The spring carries the upper pin of a prosthetic ankle's actuator, so that a sensor can read small forces from its bending. Measured from the pin's axis, its root sits 33 mm to the rear, in a frame pocket 7 mm wide, 14 mm high and 3 mm deep, with two M3 threads 3.5 mm above and below the axis. The pocket's face is 9 mm from the mid-plane; the other side is free to 10 mm, and beside the root to 14.5 mm, for the screws' heads. A rigid clevis holds the pin. Its flat seat lies 0.75 mm below the axis, runs from 17 to 11 mm behind it and ends at a stop face, with two M3 threads 14 mm behind the axis and 4 mm each side of the mid-plane. The pin should move up and down at 130 to 180 N/mm until stops catch it at 0.43 mm. Each step also pushes the spring rearward with 1 kN, and a stumble with 2.7 kN. Twenty are built a year.

Only about 11 mm between root and clevis can bend. A leaf 17 mm wide and 1.5 mm thick has an inertia of 4.8 mm⁴. With the pin 28 mm from the bending root, that gives about 170 N/mm, and a little less because the root gives.

At the stops, 74 N × 28 mm makes about 320 MPa at the root. The rearward push adds 1,000 N / 25.5 mm² = 39 MPa. The leaf bends both ways at every step, so it is hardened spring steel, and 1.6 mm radii blend it into the root.

Root and leaf are milled as one piece, which leaves no clamped edge there to fret. The pocket's walls take the push, with 0.04 mm of play. It acts 9 mm off the pocket's face and 10.5 mm off the middle of its walls, so the screws must keep the root from tilting over its rear edge, 3.5 mm behind them: 1,000 N × 10.5 mm / (2 × 3.5 mm) is 1.5 kN on each. In a stumble it is 4.05 kN, over the 3.2 kN at which an M3 screw of class 8.8 yields. The screws must be class 12.9, which yields at about 5.4 kN, and the stumble is to be tested. The width leaves 0.5 mm to that face. The square tip ends at the clevis's stop face and takes the push directly.

The part in OpenSCAD (millimetres):

```openscad
// Leaf spring. Root and leaf in one.
//
// The origin is on the ankle's axis, x runs forward and z up. The pin's axis is at x = 12, z = 94, and the mid-plane at y = -4.5.

$fn = 96;

CLEAR_M3 = 3.4;
PIVOT = [12, 94];  // the pin's axis (x, z)
ACTUATOR_Y = -4.5;
BOSS_GAP = 18;  // between the two bosses that carry the spring stops
BOSS_Y = [ACTUATOR_Y - BOSS_GAP / 2, ACTUATOR_Y + BOSS_GAP / 2];
LEAF_T = 1.5;
LEAF_W = 17;
LEAF_TIP = 1;
LEAF_ROOT_X = -21;
LEAF_ROOT_W = 7;
LEAF_SCREW_GAP = 7;
LEAF_KEY = 3;
LEAF_SCREWS = [for (k = [-1, 1]) [LEAF_ROOT_X, PIVOT[1] + k * LEAF_SCREW_GAP / 2]];
CLEVIS_SCREWS = [[-2, ACTUATOR_Y - 4], [-2, ACTUATOR_Y + 4]];
LEAF_HOLE = 3.1;
LEAF_FILLET = 1.6;
PLAY = 0.04;

near = ACTUATOR_Y - LEAF_W / 2;
far = ACTUATOR_Y + LEAF_W / 2;

module discs(places, d) {
    for (p = places) translate(p) circle(d = d);
}

// Extrudes a side view (x, z) from y0 to y1.
module across(y0, y1) {
    translate([0, max(y0, y1), 0])
        rotate([90, 0, 0])
            linear_extrude(abs(y1 - y0)) children();
}

// Extrudes a plan view from z0 to z1.
module upright(z0, z1) {
    translate([0, 0, min(z0, z1)])
        linear_extrude(abs(z1 - z0)) children();
}

module leaf_root(play) {
    hull() discs(LEAF_SCREWS, LEAF_ROOT_W - play);
}

// The blade, with a fillet above and below where it leaves the root.
module blade(play) {
    root_face = LEAF_ROOT_X + (LEAF_ROOT_W - play) / 2;
    fillet_end = root_face + LEAF_FILLET;
    fillet_z = LEAF_T / 2 + LEAF_FILLET;

    translate([LEAF_ROOT_X, PIVOT[1] - LEAF_T / 2])
        square([LEAF_TIP - LEAF_ROOT_X, LEAF_T]);
    difference() {
        translate([LEAF_ROOT_X, PIVOT[1] - fillet_z])
            square([fillet_end - LEAF_ROOT_X, 2 * fillet_z]);
        for (k = [-1, 1])
            translate([fillet_end, PIVOT[1] + k * fillet_z])
                circle(LEAF_FILLET);
    }
}

difference() {
    union() {
        across(near, far) blade(PLAY);
        across(far, BOSS_Y[0] - LEAF_KEY) leaf_root(PLAY);
    }
    across(-30, 30) discs(LEAF_SCREWS, CLEAR_M3);
    upright(PIVOT[1] - LEAF_T, PIVOT[1] + LEAF_T) discs(CLEVIS_SCREWS, LEAF_HOLE);
}
```
